Four-way terminals, two for earth and one ready for a 25 A neutral, use this conductor to join their outermost wires, which enter 35.3 mm above and 24.7 mm below the rail's axis. Springs press the wires outward with about 11 N on faces at 37 mm and -26.4 mm, 14.5 mm above the rail's face, and their heels push back at 28.2 and -17.6 mm; a second conductor lies on top, 9 mm above the rail's face, and the heels of its springs come through it at 17.3 and -6.7 mm, all four tongues being 0.8 × 0.4 mm and ending 8.2 mm high. On earth terminals a foot, 4 × 2 mm, meets the underside at the axis, 8 mm high, and bridge tongues within 2.6 × 1 mm come down at 3.2 and -1.9 mm; the housing is 4.4 mm deep, and 15,000 are needed yearly.

Two outer wires, a second conductor and an earth foot must all meet on this bar. It is a shallow U of copper strip, 4.25 × 1 mm, punched and bent. End to end it would lose 25² × 0.0175 × 0.089/4.25 = 0.23 W at the full 25 A.

Both ends are turned up as clamping faces. Where notches leave 3.25 mm, 11 N acting 6 mm higher cause 11 × 6/0.54 = 122 MPa.

Four 1 mm notches are cut in its edges. The outer two hold the heels of its own springs, so that these push on copper, not plastic. The inner two clear the heels that come through the upper conductor, which can thus lie flat on it. Two slots of 2.6 × 1 mm take the bridges.

Conductor and foot are welded on, which needs no screws in a 4.4 mm housing. Tinning follows the welding, and so covers the joints too.

CAD program (build123d, mm):

```python
"""Outer bar."""

from math import atan2, cos, degrees, dist, radians, sin, tan
from build123d import *

SIDES = (1, -1)
LONG_ENTRIES = [(35.3, 1), (24.4, 1), (-13.8, -1), (-24.7, -1)]
BRIDGE_SHAFTS = [(1.2, 5.2), (-3.9, 0.1)]
CURRENT_BAR_H, CURRENT_BAR_T, CURRENT_BAR_Z, CLAMP_FACE, CLAMP_TAB_H = 9.5, 1, (0.1, 4.35), 1.7, 21.5
CLAMP_T = 0.4
CLAMP_LOOP = (-6, 22.5)
HEEL_LEAN = 4
CLAMP_R = 4.5 * CLAMP_T
CLAMP_HEEL = (CLAMP_LOOP[0] - CLAMP_R / cos(radians(HEEL_LEAN)) + (CLAMP_LOOP[1] - CURRENT_BAR_H - 0.6) * tan(radians(HEEL_LEAN)), CURRENT_BAR_H + 0.6)
BAR_NOTCH = 1
BRIDGE_SLOT = (2.6, 1)
KNIFE_TONGUE = 2.5
KNIFE_PRELOAD = 0.25
ACROSS_H = Plane.ZX  # sketch in Z and X, extruded along Y


def polar(radius, angle, about=(0, 0)):
    return about[0] + radius * cos(radians(angle)), about[1] + radius * sin(radians(angle))


def bearing(start, end):
    return degrees(atan2(end[1] - start[1], end[0] - start[0]))


def about(middle, width):
    return middle - width / 2, middle + width / 2


def mid(span):
    return (span[0] + span[1]) / 2


def bent_line(corners, close=False):
    """Lines through (point, radius) corners, each corner rounded by its own radius."""
    points, stops = [Vector(p) for p, _ in corners], []
    for k, (point, (_, radius)) in enumerate(zip(points, corners)):
        if radius:
            back, on = (points[k - 1] - point).normalized(), (points[(k + 1) % len(points)] - point).normalized()
            half = radians(back.get_angle(on)) / 2
            crown = point + (back + on).normalized() * (radius / sin(half) - radius)
            stops.append([point + back * (radius / tan(half)), crown, point + on * (radius / tan(half))])
        else:
            stops.append([point])
    with BuildLine() as line:
        for stop, following in zip(stops, stops[1:] + stops[:close]):
            if len(stop) == 3:
                ThreePointArc(*stop)
            if (following[0] - stop[-1]).length > 1e-6:
                Line(stop[-1], following[0])
    return line.wire()


def outline(*corners):
    """A polygon; a third number rounds that corner."""
    edge = bent_line([(c[:2], c[2] if len(c) > 2 else 0) for c in corners], close=True)
    with BuildSketch() as sketch:
        make_face(edge.edges())
    return sketch.sketch


def rect(x0, x1, y0, y1, radius=0):
    return outline((x0, y0, radius), (x1, y0, radius), (x1, y1, radius), (x0, y1, radius))


def slot(start, end, width):
    with BuildSketch() as sketch:
        with Locations((mid((start[0], end[0])), mid((start[1], end[1])))):
            SlotCenterToCenter(dist(start, end), width, rotation=bearing(start, end))
    return sketch.sketch


def strip(path, thickness, radius):
    """The section of a strip that is bent along a centre line, with one inside radius."""
    sides = []
    for side in (1, -1):
        corners = []
        for k, point in enumerate(path):
            before = bearing(path[k - 1], point) if k else bearing(point, path[1])
            after = bearing(point, path[k + 1]) if k < len(path) - 1 else before
            turn = (after - before + 180) % 360 - 180
            corner = polar(side * thickness / 2 / cos(radians(turn / 2)), before + turn / 2 + 90, point)
            corners.append((*corner, (radius if turn * side > 0 else radius + thickness) if turn else 0))
        sides.append(corners)
    return outline(*sides[0], *reversed(sides[1]))


def pad(sketches, start, end, draft=0, plane=Plane.XY, mode=Mode.ADD):
    """Extrudes sketches from one level of a plane to another; with draft they narrow on the way."""
    level = plane.offset(start)
    way = level.z_dir * (1 if end > start else -1)
    faces = [level * face for sketch in (sketches if isinstance(sketches, list) else [sketches]) for face in sketch.faces()]
    faces = [face if face.normal_at().dot(way) > 0 else -face for face in faces]
    if draft:
        add([tapered(face, way * abs(end - start), draft) for face in faces], mode=mode)
    else:
        extrude(faces, amount=abs(end - start), dir=way, mode=mode)


def tapered(face, way, angle):
    with BuildPart() as prism:
        extrude(face, amount=way.length, dir=way.normalized())
        walls = [f for f in prism.faces() if abs(f.normal_at().dot(way.normalized())) < 0.5]
        draft(walls, Plane(face.center(), z_dir=way), angle)
    return prism.solid()


def pocket(sketches, start, end, draft=0, plane=Plane.XY):
    pad(sketches, start, end, draft, plane, Mode.SUBTRACT)


def in_cell(entry, *corners):
    """Corners given from a wire entry's axis, outward."""
    v, way = entry
    return [(v + way * c[0], *c[1:]) for c in corners]


entries = LONG_ENTRIES[::3]
h = CURRENT_BAR_H - CURRENT_BAR_T
tongue = None
under = LONG_ENTRIES[1:3]

tabs = [in_cell(entry, (CLAMP_FACE + CURRENT_BAR_T / 2, CLAMP_TAB_H), (CLAMP_FACE + CURRENT_BAR_T / 2, h)) for entry in entries]
middle, heel = mid(CURRENT_BAR_Z), CLAMP_HEEL[0] - CLAMP_T / 2
cuts = [rect(*about(CURRENT_BAR_Z[way > 0], 2 * BAR_NOTCH), v + way * heel, v + way * (heel + BAR_NOTCH)) for v, way in [*entries, *under]]
if tongue:
    (tip, root), inward, half = tongue, entries[0][1], KNIFE_TONGUE / 2
    flank = [(half - 2 * KNIFE_PRELOAD, tip), (half, tip + 0.7 * inward), (half, root, 0.5), (2 * half, root), (2 * half, tip)]
    cuts += [outline(*[(middle + side * c[0], *c[1:]) for c in flank]) for side in SIDES]
else:
    reach = (BRIDGE_SLOT[0] - BRIDGE_SLOT[1]) / 2
    cuts += [slot((middle, mid(shaft) - reach), (middle, mid(shaft) + reach), BRIDGE_SLOT[1]) for shaft in BRIDGE_SHAFTS]
with BuildPart() as piece:
    pad(strip(tabs[0] + ([(tongue[0], h)] if tongue else tabs[1][::-1]), CURRENT_BAR_T, 0.8), *CURRENT_BAR_Z)
    pocket(cuts, h - 1, h + 1, plane=ACROSS_H)

result = piece.part
```
